Keep fingers out of an engine's cooling fan without starving the engine of air. The engine hangs open under a drone and is started from the front with a hand-held starter.

- Seat: a flat rim round a 79 mm opening, with four M4 screws on a 62 mm square about the crank's axis.
- The fan's blades run 9 mm behind the seat, at up to 13,000 rpm.
- A starting cone 34 mm in diameter turns on the axis and sticks out through the guard.
- Downstream, the air has 700 mm² between the cylinder's fins; the guard must not be the bottleneck.
- Yearly need: 60.

A flat perforated disc does this. It is laser-cut from 1.5 mm 5052 sheet, holes and outline together, and tumbled to take off the burrs. The disc is 84 mm across, with four lugs that carry the screws outside the opening.

Holes of 4.4 mm stop a fingertip well before the blades, 9 mm behind. They stand in a staggered pattern at 6 mm pitch, which leaves webs of 1.6 mm, just over the sheet's thickness. There are 84 of them: 84 × 15.2 = 1,280 mm², nearly twice the passage between the fins.

The central hole is 37 mm, so 1.5 mm stays free round the turning cone, too narrow for a finger. A solid ring lies outside the pattern, where the disc bears on its seat.

The model, in build123d:

```python
"""Fan guard."""

import math
from build123d import *

CORNERS = ((1, 1), (-1, 1), (-1, -1), (1, -1))  # the signs of x and y for the four screws
CLEAR = {2: 2.4, 3: 3.4, 4: 4.5}  # clearance holes
DRUM_LUG_D = 11
GUARD_SCREWS = [(a * 31, b * 31) for a, b in CORNERS]
GUARD_T = 1.5
GUARD_R = 42
GUARD_HOLE_D = 4.4
GUARD_PITCH = 6
GUARD_ZONE = (22, 37)
CONE_D = 34


def guard_outline():
    with BuildSketch() as sketch:
        Circle(GUARD_R)
        for p in GUARD_SCREWS[:2]:
            SlotCenterPoint((0, 0), p, DRUM_LUG_D)
        offset(amount=5.5)
        offset(amount=-5.5)
    return sketch.sketch


def staggered(pitch, inner, outer):
    """The places of a perforation's holes between two radii."""
    rows = [((i + j % 2 / 2) * pitch, j * pitch * math.sin(math.pi / 3)) for i in range(-8, 9) for j in range(-8, 9)]
    return [p for p in rows if inner <= math.hypot(*p) < outer]


with BuildPart() as guard:
    with BuildSketch():
        add(guard_outline())
        Circle(CONE_D / 2 + 1.5, mode=Mode.SUBTRACT)
        with Locations(*GUARD_SCREWS):
            Circle(CLEAR[4] / 2, mode=Mode.SUBTRACT)
        with Locations(*staggered(GUARD_PITCH, *GUARD_ZONE)):
            Circle(GUARD_HOLE_D / 2, mode=Mode.SUBTRACT)
    extrude(amount=GUARD_T)

result = guard.part
```
